- Closes the magnetic path across the ends of three limbs in a three-phase reactor. One sits below the limbs and one above, and both are the same piece.
- Limbs: 46 wide x 40 deep, centred at -92, 0 and +92 mm, cut from 46 mm strip. Insulating spacers separate them from the yoke.
- Three M6 clamp bolts in 8 mm sleeves pass front to back at the limb centres, 23 mm from the face towards the limbs.
- Flat straps, 25 mm wide, press on the front and back faces at each bolt.
- The cabinet plate lies 24.5 mm below the lower bolts' axis; the core must not touch it.
- Peak flux 2.2 mWb at 60 Hz. Iron heat must leave through still air.
- 4,000 a year.

Alternating flux in a solid bar would drive large eddy currents, so the yoke is a stack of 0.5 mm electrical steel sheets, 40 mm deep to match the limbs. Nearly eighty sheets a yoke and 4,000 yokes a year justify a piercing and cropping die.

I use the limbs' 46 mm strip, so one slit coil feeds both pieces and the section stays at 1,840 mm². Steel fills about 95% of that, the rest being coating and air, so the flux density is 2.2 mWb / (0.95 x 1,840 mm²) = 1.3 T. The strip's width also leaves 1.5 mm to the cabinet plate. The length of 230 mm ends flush with the outer limbs.

The 8.4 mm holes clear the sleeves by 0.2 mm all round. They lie on the strip's centreline, over the limbs, where the flux is turning. Even if all of it crossed the narrowed section there, 37.6 x 40 mm, it would reach only about 1.5 T. The ends are square, so cropping leaves no shaped scrap.

CAD program (build123d, mm):

```python
"""Yoke, lying on its back: Y is up and Z points to the front. The origin is its centre, on the middle bolt's axis."""

from build123d import *

STRIP = 46
STACK = 40
PITCH = 2 * STRIP
PHASES = (-PITCH, 0, PITCH)
YOKE_L = 2 * PITCH + STRIP
BOLT_HOLE = 8.4  # takes the bolt's sleeve

with BuildPart() as yoke:
    with BuildSketch():
        Rectangle(YOKE_L, STRIP)
        with Locations([(x, 0) for x in PHASES]):
            Circle(BOLT_HOLE / 2, mode=Mode.SUBTRACT)
    extrude(amount=STACK / 2, both=True)

result = yoke.part
```
